A cart's drive wheel steers in a slewing ring that hangs under a sprung, hinged arm. This is the arm's main plate. Datum: the steering axis, on the plate's underside; y points to the springs.

- Ring, below: bore 240, outside 314, eight M10 threads on a 270 circle, first at 22.5 degrees.
- A 229 mm drum turns within the plate.
- Hinge lugs, below: x = ±118 to ±143, y = -320 to -260. Frame seats beside them begin at x = ±155, y = -345 to -235.
- Spring web, below: 260 wide, y = 255 to 275. A fixed bridge begins at y = 285.
- On top: a cable fence (M5 at radius 209.5; 230, 272 and 314 degrees) and a clamp (M4 at x = -167.5 and -127.5, y = -80). Two M12 x 1 switches at radius 180, 77 and 343 degrees.
- Springs press down with up to 4.9 kN at y = 318.
- From the clamp the cables run on towards the springs at x = -162 to -133. From y = 125 they drop beside the plate, moving outwards.
- Elsewhere cables run beyond x = ±215.
- 48 a year.

The springs bend the plate most across the steering axis: 4.9 x 0.318 = 1.56 kN m. There a 232 mm hole leaves two strips 69 mm wide. At 18 mm, the thickness over the ring's seat, they have 7,450 mm³ and see 209 MPa. That leaves out the ring bolted beneath, which stiffens them. So the plate is 20 mm S355 and 370 wide at this point.

The outline follows its neighbours. Between the frame's seats it narrows to 300, with 5 mm free on each side. Towards the springs it tapers to the web's 260 and ends 10 mm before the bridge.

The blank is laser cut and welded to lugs and web. Only then is the ring's seat milled, 2 mm deep, because a warped seat would bind the ring. The cut leaves a 240 mm rim standing as the ring's pilot. Eight countersunk M10 screws keep the top flat for the cables.

The model, in build123d:

```python
"""Swing plate."""

import math
from build123d import *

SWING_Z, SWING_T, SWING_W, SWING_Y, SWING_HOLE = 257, 20, 370, (-320, 275), 232
SWING_TOP = SWING_Z + SWING_T
FORK_W, FORK_TAPER, WEB_TAPER = 300, (-230, -150), (50, 130)
WEB_W = 260
RING_RACE = 240
RING_PCD = 270
SEAT_DEPTH, SEAT_D = 2, 320  # the slewing ring's seat is milled after welding, round a 240 pilot
PINION_ANGLE = 210
LIMIT_R = 180
LIMIT_SWING = 133
LIMIT_ANGLES = (PINION_ANGLE + LIMIT_SWING, PINION_ANGLE - LIMIT_SWING)
FENCE_R = 200
FENCE_ARC = (222, 322)
FENCE_FOOT = 15
FENCE_ANGLES = (230, 272, 314)
GUIDE_WALL = 3
LANES, LOOM_W = ((6, (12, 6)), (16, (8, 8)), (24, (8, 6, 4))), 28
LOOP_BEND = 38
CLAMP_PITCH = 40
CLAMP_Y = -80
PITCH = {3: 0.5, 4: 0.7, 5: 0.8, 6: 1, 8: 1.25, 10: 1.5, 12: 1.75, 16: 2, 20: 2.5}
CLEARANCE = {3: 3.4, 4: 4.5, 5: 5.5, 6: 6.6, 8: 9, 10: 11, 12: 13.5}
SUNK_HEAD = 2.24
DRILL_POINT = 118
Z = Vector(0, 0, 1)
SIDES = (-1, 1)


def at(x, y, z, out=Z, across=None):
    """A place whose z points out of the work."""
    return Location(Plane((x, y, z), x_dir=across, z_dir=out))


def polar(r, angle):
    return r * math.cos(math.radians(angle)), r * math.sin(math.radians(angle))


def circle(pcd, count, z=0, out=Z, x=0, y=0):
    """A bolt circle, its first hole half a pitch from x."""
    return [at(x + u, y + v, z, out) for u, v in (polar(pcd / 2, (k + 0.5) * 360 / count) for k in range(count))]


def turned(*points):
    """A solid of revolution about z through (diameter, z) points."""
    return Solid.revolve(Face(Wire.make_polygon([(d / 2, 0, z) for d, z in points])), 360, Axis.Z)


def plain(d, depth):
    return turned((0, 0), (d, 0), (d, -depth), (0, -depth))


def sunk(m, depth):
    head, d = SUNK_HEAD * m, CLEARANCE[m]
    return turned((0, 0), (head, 0), (d, (d - head) / 2), (d, -depth), (0, -depth))


def tapped(m, depth):
    """A blind thread, with the tap drill's hole and point below it."""
    core, deep = round(m - PITCH[m], 2), depth + math.ceil(2 * PITCH[m])
    return turned((0, 0), (m, 0), (m, -depth), (core, -depth), (core, -deep), (0, -deep - core / 2 / math.tan(math.radians(DRILL_POINT / 2))))


def holes(tool, places):
    add([place * tool for place in places], mode=Mode.SUBTRACT)


def pair(pitch, z=0):
    return [at(a * pitch / 2, 0, z) for a in SIDES]


def ring_of(r, angles, z):
    return [at(*polar(r, a), z) for a in angles]


LEAVE_CENTRE = polar(FENCE_R - LOOP_BEND - 2 * LANES[0][0], FENCE_ARC[0])
SIDE_RUN = LEAVE_CENTRE[0] - LOOP_BEND - 2 * LANES[0][0]
ARM_CLAMP = Pos(SIDE_RUN + LOOM_W / 2, CLAMP_Y, SWING_TOP)
FENCE_SCREW_R = FENCE_R + (GUIDE_WALL + FENCE_FOOT + 1) / 2

half = [(FORK_W / 2, SWING_Y[0]), (FORK_W / 2, FORK_TAPER[0]), (SWING_W / 2, FORK_TAPER[1]), (SWING_W / 2, WEB_TAPER[0]), (WEB_W / 2, WEB_TAPER[1]), (WEB_W / 2, SWING_Y[1])]
on_plate = Pos(0, 0, -SWING_Z)
with BuildPart() as plate:
    with BuildSketch():
        Polygon(*half, *[(-x, y) for x, y in half[::-1]], align=None)
        Circle(SWING_HOLE / 2, mode=Mode.SUBTRACT)
    extrude(amount=SWING_T)
    with BuildSketch():
        Circle(SEAT_D / 2)
        Circle(RING_RACE / 2, mode=Mode.SUBTRACT)
    extrude(amount=SEAT_DEPTH, mode=Mode.SUBTRACT)
    holes(sunk(10, SWING_T), circle(RING_PCD, 8, SWING_T))
    holes(plain(12, SWING_T), ring_of(LIMIT_R, LIMIT_ANGLES, SWING_T))  # M12 x 1
    holes(plain(5, SWING_T), ring_of(FENCE_SCREW_R, FENCE_ANGLES, SWING_T))
    holes(tapped(4, 11), [on_plate * ARM_CLAMP * p for p in pair(CLAMP_PITCH)])

result = plate.part
```
